- Carries the left front of a sweeping pickup over paving and guides dung inward.
- Datum: the pickup's cheek at x 0, x outward; ground at z 0; y ahead of the rotor axis.
- Cheek: two M8 screws at y 67 and 110, z 48, entering by 26.
- Replaceable sole, 12 thick, below: M6 at x 60, y 55 and 150.
- Crossbar on top: underside at z 108, from y 120 to 247, outer corner rounded 14; M6 at x 55, y 145 and 210.
- A rubber skirt begins behind y 31.
- Outward limit: x 90.
- Load: 135 N down, and up to 1,200 N from ahead against a kerb.
- Horses' legs may brush it. 25 a year.

The skid must be solid enough for screws from three sides, yet kind to a leg. HDPE slides on wet paving, doesn't rot and takes threads. At this number a sawn block with milled slants is cheaper than a mould.

The block is 85 wide, 210 long and 96 high, from the sole at z 12 to the crossbar at z 108. A kerb's 1,200 N gives 600 / (8 × 26) = 2.9 MPa under each M8 screw. It also twists the block. At the top edge, 60 above the screws, it adds 1,200 × 60 / 43 = 1,674 N up or down on each, in all 1,779 N or 8.6 MPa. At the outer side, 85 from the cheek, it pries the block off about its rear edge and pulls the front screw with 1,200 × 85 × 73 / (30² + 73²) = 1,195 N, which is 3.7 MPa on half the thread's cylinder. HDPE yields at about 25 MPa, and in shear at about 14, so the plastic bears it even without the crossbar's help.

- The inner front corner is cut back 36 × 70, so dung slides inward to the rotor.
- The underside rises from z 12 to 24 at the nose and climbs small edges.
- The outer front corner has the crossbar's 14 radius, so no step catches a leg.
- The other edges that a leg can brush are rounded by 3: the outer rear upright one, the nose's lower ones in front and on the outer side, and the slanted top's outer and rear ones. With the front corner's radius alone, a leg would still meet these five sharp.
- The sole's outer corners, front and rear, would then stand out below the skid's. Its designer is asked to round them by 3 as well.
- Threads are 32 deep for M8 and 24 for M6.

The model, in build123d:

```python
"""Left skid. Its outer corner is rounded with the crossbar's.

The solid's x and z are the brief's, but its y is -975 at the rotor axis and falls toward the front.
CHEEK_X, BAR_X and SKID_TOP_SCREWS count x from the pickup's middle, 405 inward of the brief's datum.
"""

from build123d import *

UP = (0, 0, 1)
DOWN = (0, 0, -1)
RIGHT = (-1, 0, 0)
CHEEK_X = 401
CHEEK_T = 4
CHEEK_OUT = CHEEK_X + CHEEK_T
BAR_Y = -1222
BAR_Z = 108
BAR_X = (-425, 490)
BAR_EAR = -1095
BAR_R = 14
SKID_TOP_SCREWS = [(460, -1185), (460, -1120)]
SKID_REAR, SKID_BOLTS, SKID_THREAD = -1012, [(-1085, 48), (-1042, 48)], 32
WEDGE_H = 76
SHOE_T = 12
SHOE_Y = -1194
SHOE_THREAD = 24
SHOE_SCREWS = [(60, -1125), (60, -1030)]  # from the cheek, and along it
SKID_W, SKID_NOSE, SKID_CLIP = BAR_X[1] - CHEEK_OUT, 24, (36, 70)
LEG_R = 3  # on the edges that a leg can brush
# A point on each of them; the last edge, the nose's, runs on round the outer corner to the sole
LEG_EDGES = [(SKID_W, SKID_REAR, (SHOE_T + WEDGE_H) / 2), (SKID_W / 2, SKID_REAR, WEDGE_H),
             (SKID_W, (SKID_REAR + BAR_EAR) / 2, (WEDGE_H + BAR_Z) / 2), (SKID_W / 2, BAR_Y, SKID_NOSE)]


def at(x, y, z, way=UP, across=None):
    """A place whose z axis points that way."""
    return Location(Plane((x, y, z), x_dir=across, z_dir=way))


def outline(*corners, mode=Mode.ADD):
    """Adds a closed outline to the sketch; a third number rounds that corner."""
    face = Face(Wire.make_polygon([c[:2] for c in corners]))
    for c in corners:
        if len(c) > 2:
            face = face.fillet_2d(c[2], [face.vertices().sort_by_distance((*c[:2], 0))[0]])
    add(face, mode=mode)


def bore(d, depth, *places):
    """Cuts a hole down from each place."""
    with Locations(*places):
        Cylinder(d / 2, depth, align=(Align.CENTER, Align.CENTER, Align.MAX), mode=Mode.SUBTRACT)


def tapped(d, depth, *places):
    """Cuts a blind thread down from each place, with the tap drill running three pitches on to its point."""
    pitch = {6: 1, 8: 1.25, 10: 1.5}[d]
    core = round(d - pitch + 0.01, 1)
    bore(d, depth, *places)
    bore(core, depth + 3 * pitch, *places)
    with Locations(*[p * Pos(0, 0, -depth - 3 * pitch) for p in places]):
        Cone(0, core / 2, 0.3 * core, align=(Align.CENTER, Align.CENTER, Align.MAX), mode=Mode.SUBTRACT)


LEFT_SKID_SIDE = [(BAR_Y, SKID_NOSE), (SHOE_Y, SHOE_T), (SKID_REAR, SHOE_T), (SKID_REAR, WEDGE_H), (BAR_EAR, BAR_Z), (BAR_Y, BAR_Z)]
LEFT_SKID_PLAN = [(0, BAR_Y + SKID_CLIP[1]), (SKID_CLIP[0], BAR_Y), (SKID_W, BAR_Y), (SKID_W, SKID_REAR), (0, SKID_REAR)]


def skid(side_view, plan):
    """Adds what the two views have in common."""
    with BuildSketch(Plane.YZ) as side:
        outline(*side_view)
    extrude(side.sketch, amount=SKID_W, both=True)
    with BuildSketch() as top:
        outline(*plan)
    extrude(top.sketch, amount=BAR_Z, mode=Mode.INTERSECT)


with BuildPart() as p:
    skid(LEFT_SKID_SIDE, [(*c, BAR_R) if c == (SKID_W, BAR_Y) else c for c in LEFT_SKID_PLAN])
    fillet([p.edges().sort_by_distance(q)[0] for q in LEG_EDGES], LEG_R)
    tapped(8, SKID_THREAD, *[at(0, *q, RIGHT) for q in SKID_BOLTS])
    tapped(6, 24, *[at(x - CHEEK_OUT, y, BAR_Z) for x, y in SKID_TOP_SCREWS])
    tapped(6, SHOE_THREAD, *[at(*q, SHOE_T, DOWN) for q in SHOE_SCREWS])

result = p.part
```
